Design the body of a single-use laboratory plate with 24 open square wells, each holding 7.5 mL of water-based sample with 5 mm of dry wall above; 300,000 are needed a year, at 95 g or less each. It sits in nests made for a 127.76 x 85.48 mm base with a flange 2.41 mm high, may rise 50 mm from that base, takes two pipette tips 9 mm apart in every well, lets one tip draw the last drop, stacks on its own kind when open, and must show by touch which way round it is. Evenly filled, it is spun at 3,500 x g on a flat carrier floor (allow 10 kN in all); it also bears 1.3 kN from a heat sealer on top and a 20 N grip on its long sides, and meets -80 °C, a 121 °C autoclave, ethanol and dilute bleach.

Spinning decides the shape: 10 kN through the flange alone would buckle a thin skirt, so each well gets a 12 mm ring foot level with the base, for up to 415 N.

Tips 9 mm apart give an 18 mm pitch. Mouths of 17.1 mm leave 0.9 mm partitions, and a depth of 42 mm holds 8.6 mL with 6.2 mm to spare. The floors are round, to gather the last drop, and the wells' corners grow rounder downward, which shortens the flat walls where pressure is highest.

I injection-mould it from polypropylene, which suits the autoclave and the liquids, in one straight pull, with 0.5 degrees of draft on deep walls. Ribs in line with the partitions back the skirt against the gripper.

A 1.3 mm recess under the flange drops over the deck of the plate below. The rim stands 0.8 mm proud for sealing, and a 6 mm cut corner shows the way round.

The part in build123d (millimetres):

```python
"""Plate."""

from math import cos, radians, sin, tan
from build123d import *

LENGTH, WIDTH, HEIGHT = 127.76, 85.48, 44.6  # ANSI/SLAS 1-2004 footprint
FLANGE_H, FLANGE_R = 2.41, 2  # ANSI/SLAS 3-2004 short flange
FLANGE_WALL, RECESS_H, LEAD_IN = 1.5, 1.3, 0.5  # recess that stacks over an open plate's deck
WALL = 1.3  # skirt, deck and floors
DRAFT, STEP_DRAFT = 0.5, 2  # deep walls (a partition grows from 0.9 to 1.5) and low steps
CORNER_R, INSIDE_R, EDGE_R, ROOT_R = 1, 0.5, 0.3, 0.25
DECK_L, DECK_W = 123.6, 81.2
CUT_CORNER = 6  # marks row D, column 1
SKIRT_R = 2  # inside the skirt's corners, which keep the flange from spreading
RIM_H, RIM_W = 0.8, 1.5  # sealing land for film, foil or mat
COLUMNS, ROWS, PITCH = 6, 4, 18  # twice the 9 mm channel pitch of ANSI/SLAS 4-2004
MOUTH = 17.1
WELL_DEPTH, FLOOR_R = 42, 8  # U-bottom; 8.6 mL stands 6.2 below the rim
FUNNEL, BLEND_R = 15, 0.9  # half angle and edge blend of the cone from the square bore to the round floor
HAUNCH_R = (1.5, 2.5, 6)  # a well's corner grows to this at floor level, where 0, 1 or 2 outer walls meet
FOOT_D, FOOT_T, FOOT_R = 12, 1.5, 1.5  # a ring stands each well on the flat floor of a centrifuge's carrier
RIB_T, SHORT_RIB_T = 0.6, 0.9  # at their lower ends
SHORT_RIB_Z, SHORT_ARCH_R = 14, 1.6  # an arch spreads its end onto both walls
RIB_REACH, RIB_ROOT_Z = 5, 17  # a rib runs on into the valley between two cups
RIB_FOOT, RIB_KNEE_Z, RIB_KNEE_R = 1, 11, 8  # below that it narrows to a stacking foot
MARK_D, MARK_DEPTH = 2.2, 0.2  # ejector marks
MARK_X, MARK_FRONT_Y, MARK_BACK_Y, MARK_SIDE_Y = 59, -35, 37.5, 39
DECK_Z = HEIGHT - RIM_H
CUP_Z = HEIGHT - WELL_DEPTH + FLOOR_R
BLOCK_L = (COLUMNS - 1) * PITCH + MOUTH + 2 * RIM_W
BLOCK_W = (ROWS - 1) * PITCH + MOUTH + 2 * RIM_W
WELLS = GridLocations(PITCH, PITCH, COLUMNS, ROWS).local_locations
PARTITIONS_X = [(i - COLUMNS / 2) * PITCH for i in range(1, COLUMNS)]
PARTITIONS_Y = [(i - ROWS / 2) * PITCH for i in range(1, ROWS)]
SHORT_RIBS_X = [-1.5 * PITCH, 1.5 * PITCH]  # middle of columns 2 and 5
MARKS = [(x, y) for x in (-MARK_X, MARK_X) for y in (MARK_FRONT_Y, *PARTITIONS_Y, MARK_BACK_Y)]
MARKS += [(x, y) for x in PARTITIONS_X for y in (-MARK_SIDE_Y, MARK_SIDE_Y)]


def cup(radius):
    """A round floor and its tangent funnel, out past the corners of a well and up to the rim."""
    slope, reach = radians(FUNNEL), 0.8 * PITCH
    bottom = (0, CUP_Z - radius)
    tangent = (radius * cos(slope), CUP_Z - radius * sin(slope))
    shoulder = (reach, tangent[1] + (reach - tangent[0]) / tan(slope))
    with BuildPart() as body:
        with BuildSketch(Plane.XZ):
            with BuildLine():
                TangentArc(bottom, tangent, tangent=(1, 0))
                Polyline(tangent, shoulder, (reach, HEIGHT), (0, HEIGHT), bottom)
            make_face()
        revolve(axis=Axis.Z)
    return body.part


def well(place):
    """The room inside the well at that place. Its corners grow rounder where spun liquid presses harder."""
    depth = WELL_DEPTH + WALL
    side = MOUTH - 2 * depth * tan(radians(DRAFT))
    with BuildPart() as room:
        with BuildSketch(Plane.XY.offset(HEIGHT)):
            RectangleRounded(MOUTH, MOUTH, INSIDE_R)
        with BuildSketch(Plane.XY.offset(HEIGHT - depth)) as bore:
            Rectangle(side, side)
            for corner in GridLocations(PITCH, PITCH, 2, 2).local_locations:
                x, y, _ = (place * corner).position
                outer_walls = (x not in PARTITIONS_X) + (y not in PARTITIONS_Y)
                fillet(bore.vertices().sort_by_distance(corner.position)[0], HAUNCH_R[outer_walls])
        loft(ruled=True)
        add(cup(FLOOR_R), mode=Mode.INTERSECT)
        fillet(room.edges(Select.NEW).filter_by_position(Axis.Z, CUP_Z - WALL, DECK_Z), BLEND_R)
    return place * room.part


def footed_cup():
    """The outside of one well's floor, on its ring foot."""
    with BuildPart() as body:
        with BuildSketch():
            Circle(FOOT_D / 2)
            Circle(FOOT_D / 2 - FOOT_T, mode=Mode.SUBTRACT)
        extrude(amount=FLOOR_R)
        draft(body.faces().filter_by(GeomType.CYLINDER), Plane.XY, -STEP_DRAFT)
        add(cup(FLOOR_R + WALL))
        inner_root, outer_root = body.edges(Select.NEW).filter_by(GeomType.CIRCLE).sort_by(SortBy.RADIUS)
        fillet(outer_root, FOOT_R)
        fillet(inner_root, INSIDE_R)
    return body.part


def well_block():
    """The outside of all the wells, with rounded valleys under the partitions and the sealing rim on top."""
    partitions = [Plane.YZ.offset(x) for x in PARTITIONS_X] + [Plane.ZX.offset(y) for y in PARTITIONS_Y]
    with BuildPart() as block:
        with Locations(WELLS):
            add(footed_cup())
        with BuildSketch(Plane.XY.offset(DECK_Z)) as outline:
            RectangleRounded(BLOCK_L, BLOCK_W, CORNER_R)
        extrude(amount=-HEIGHT, taper=DRAFT, mode=Mode.INTERSECT)
        valleys = [edge for plane in partitions for edge in block.edges().filter_by(GeomType.HYPERBOLA)
                   if plane.contains(edge.center())]
        fillet(valleys, INSIDE_R)
        extrude(outline.sketch, amount=RIM_H, taper=STEP_DRAFT)
    return block.part


def skirt(inset, corner_r):
    """The drafted body from the recess up to the deck, inset from its outer faces."""
    with BuildPart() as body:
        with BuildSketch(Plane.XY.offset(RECESS_H)) as plan:
            Rectangle(DECK_L, DECK_W)
            chamfer(plan.vertices().group_by(Axis.X)[0].sort_by(Axis.Y)[0], CUT_CORNER)
            offset(amount=-inset, kind=Kind.INTERSECTION)
        extrude(amount=DECK_Z - RECESS_H - inset)
        draft(body.faces().filter_by(Axis.Z, reverse=True), Plane.XY.offset(DECK_Z), DRAFT)
        fillet(body.edges().group_by(Axis.Z)[1], corner_r)
        fillet(body.edges().group_by(Axis.Z)[-1], EDGE_R)
    return body.part


def rib(block_span, deck_span, short=False):
    """A tapered rib along +X, from within the wells' wall to within the skirt."""
    inner = block_span / 2 - (WALL / 2 if short else RIB_REACH)
    outer, top = (deck_span - WALL) / 2, DECK_Z - WALL / 2
    thickness, end_z = (SHORT_RIB_T, SHORT_RIB_Z) if short else (RIB_T, RECESS_H)
    foot = outer - RIB_FOOT
    knee = foot - (RIB_KNEE_Z - end_z) * tan(radians(STEP_DRAFT))
    free_edge = [(inner, end_z)] if short else [(inner, RIB_ROOT_Z), (knee, RIB_KNEE_Z), (foot, end_z)]
    with BuildPart() as web:
        with BuildSketch(Plane.XZ) as side:
            Polygon((inner, top), *free_edge, (outer, end_z), (outer, top), align=None)
            if short:
                with Locations(((block_span + deck_span) / 4 - WALL / 2, end_z)):
                    Circle(SHORT_ARCH_R, mode=Mode.SUBTRACT)
            else:
                fillet(side.vertices().sort_by_distance((knee, RIB_KNEE_Z))[0], RIB_KNEE_R)
        extrude(amount=thickness / 2, both=True)
        draft(web.faces().filter_by(Axis.Y), Plane.XY.offset(end_z), -DRAFT)
    return web.part


def ribs():
    """A rib at each end of each partition, and two short ones on each long side."""
    with BuildPart() as webs:
        with Locations([Location((0, y), turn) for y in PARTITIONS_Y for turn in (0, 180)]):
            add(rib(BLOCK_L, DECK_L))
        with Locations([Location((x, 0), turn) for x in PARTITIONS_X for turn in (90, 270)]):
            add(rib(BLOCK_W, DECK_W))
        with Locations([Location((x, 0), turn) for x in SHORT_RIBS_X for turn in (90, 270)]):
            add(rib(BLOCK_W, DECK_W, short=True))
    return webs.part


with BuildPart() as plate:
    # Flange, skirt and deck
    with BuildSketch() as footprint:
        RectangleRounded(LENGTH, WIDTH, FLANGE_R)
    extrude(amount=FLANGE_H, taper=STEP_DRAFT)
    fillet(plate.edges().group_by(Axis.Z)[-1], EDGE_R)
    add(skirt(0, CORNER_R))
    fillet(plate.edges(Select.NEW), EDGE_R)

    # Hollow underside and stacking recess
    add(skirt(WALL, SKIRT_R), mode=Mode.SUBTRACT)
    with BuildSketch():
        offset(footprint.sketch, -FLANGE_WALL)
    extrude(amount=RECESS_H, taper=STEP_DRAFT, mode=Mode.SUBTRACT)
    fillet(plate.edges(Select.LAST).group_by(Axis.Z)[-1].sort_by(SortBy.LENGTH)[-1], EDGE_R)
    chamfer(plate.faces().sort_by(Axis.Z)[0].inner_wires()[0].edges(), LEAD_IN)

    # Wells, joined to the deck and tied to the skirt
    add(well_block())
    fillet(plate.edges(Select.NEW), EDGE_R)
    add(ribs())
    above_arches = SHORT_RIB_Z + SHORT_ARCH_R - ROOT_R
    fillet(plate.edges(Select.NEW).filter_by_position(Axis.Z, above_arches, HEIGHT), ROOT_R)
    add([well(place) for place in WELLS], mode=Mode.SUBTRACT)

    # Ejector marks
    with BuildSketch(Plane.XY.offset(DECK_Z)):
        with Locations(MARKS):
            Circle(MARK_D / 2)
    extrude(amount=-MARK_DEPTH, mode=Mode.SUBTRACT)

result = plate.part
```
